In a servo motor's stator, one phase lead must feed two coil groups. This conductor joins them.

- It lies in a moulded groove, 1.8 mm wide, at 73 mm radius about the motor's axis. The walls rise 3.9 mm above the groove's floor.
- Coil ends of 1.5 mm wire arrive radially from inside, at 0° and 150°. The second crosses over three other conductors, which lie 3 mm high in grooves of their own.
- The lead, 5.5 mm² and 3.5 mm over its insulation, leaves radially outwards at 89°.
- All three joints are fused with tongs from the open side. An insulated wall stands 10.4 mm above the groove's floor.
- Current is 26 A continuous and 83 A at peak, and divides equally between the two coil groups.
- Surroundings reach class F temperatures.
- Make 3,000 a year.

The lead joins between the two coils, so each arm carries 13 A. Copper strip of 1.5 × 3 mm gives 4.5 mm², or 2.9 A/mm², and 9 A/mm² for the short peaks. Standing on edge, it fits the narrow groove.

Each joint is a fork that is part of the strip. Its slot starts 4.1 mm above the groove's floor: 0.2 mm above the walls, so tongs can close on it, and 1.1 mm above the other conductors, so a wire can cross them. The coil forks have slots 1.7 mm wide and 2.5 mm deep. The lead's slot is 3.2 by 3.5 mm, for its bared strands. The prongs are 1.6 mm wide, and the highest ends 7.6 mm up, 2.8 mm below the wall.

The ring spans 154 degrees, not a full turn, so it is laser-cut as a flat strip about 196 mm long and rolled to radius. No special die is needed.

The model, in FreeCAD:

```python
"""Bus ring W.

It starts on +X and runs round toward +Y, so the brief's 0° lies at 1.9° here. The groove's floor is z = 0.
"""

import math
import FreeCAD as App
import Part
from FreeCAD import Vector

TEETH = 12
TOOTH_ANGLES = [(k + 1) * 360 / TEETH for k in range(TEETH)]
COIL_ENDS = "UNNVWNNUVNNW"  # the ring that each coil ends on, which sets the phases 120 degrees apart
CARRIER_FLOOR = 1.6
CARRIER_H = 5.5
BUS_R = {"N": 62.2, "U": 65.8, "V": 69.4, "W": 73}
BUS_T = 1.5
BUS_H = 3
FORK_FLOOR, PRONG_W = CARRIER_H - CARRIER_FLOOR + 0.2, 1.6
COIL_FORK, LEAD_FORK = (1.7, 2.5), (3.2, 3.5)  # width and depth of the slot
LEAD_X = {"U": -11.5, "V": -5, "W": 1.5}
ORIGIN, Z = Vector(0, 0, 0), Vector(0, 0, 1)


def wedge(radius, bottom, top, start, end):
    """A sector of a cylinder between two heights and two angles."""
    sector = Part.makeCylinder(radius, top - bottom, Vector(0, 0, bottom), Z, end - start)
    return sector.rotated(ORIGIN, Z, start)


def bus_forks(ring):
    """Angle, width and depth of a ring's forks: one for each coil that ends on it, and one for the lead of a phase."""
    forks = [(angle % 360, *COIL_FORK) for angle, end in zip(TOOTH_ANGLES, COIL_ENDS) if end == ring]
    if ring in LEAD_X:
        forks.append((math.degrees(math.acos(LEAD_X[ring] / BUS_R[ring])), *LEAD_FORK))
    return sorted(forks)


def fork_half(ring, slot):
    """Half the angle that a fork takes of its ring."""
    return math.degrees((slot / 2 + PRONG_W) / BUS_R[ring])


def bus_span(ring):
    """The angles at which a ring starts and ends."""
    first, *_, last = bus_forks(ring)
    return first[0] - fork_half(ring, first[1]), last[0] + fork_half(ring, last[1])


ring = "W"

r, (start, end) = BUS_R[ring], bus_span(ring)
forks = bus_forks(ring)
stock_h = FORK_FLOOR + max(deep for _, _, deep in forks) + 1
clear_r = r + 2 * BUS_T

bar = wedge(r + BUS_T / 2, 0, stock_h, 0, end - start)
bar = bar.cut(Part.makeCylinder(r - BUS_T / 2, stock_h))

# Lower the ring to its plain height between the forks
for (angle, slot, _), (next_angle, next_slot, _) in zip(forks, forks[1:]):
    gap_start = angle + fork_half(ring, slot) - start
    gap_end = next_angle - fork_half(ring, next_slot) - start
    bar = bar.cut(wedge(clear_r, BUS_H, stock_h + 1, gap_start, gap_end))

# Trim each fork to its height and cut its slot
for angle, slot, deep in forks:
    half = fork_half(ring, slot) + 1
    bar = bar.cut(wedge(clear_r, FORK_FLOOR + deep, stock_h + 1, angle - half - start, angle + half - start))
    opening = Part.makeBox(2 * BUS_T, slot, deep + 1, Vector(r - BUS_T, -slot / 2, FORK_FLOOR))
    bar = bar.cut(opening.rotated(ORIGIN, Z, angle - start))

result = bar
Part.show(result)
```
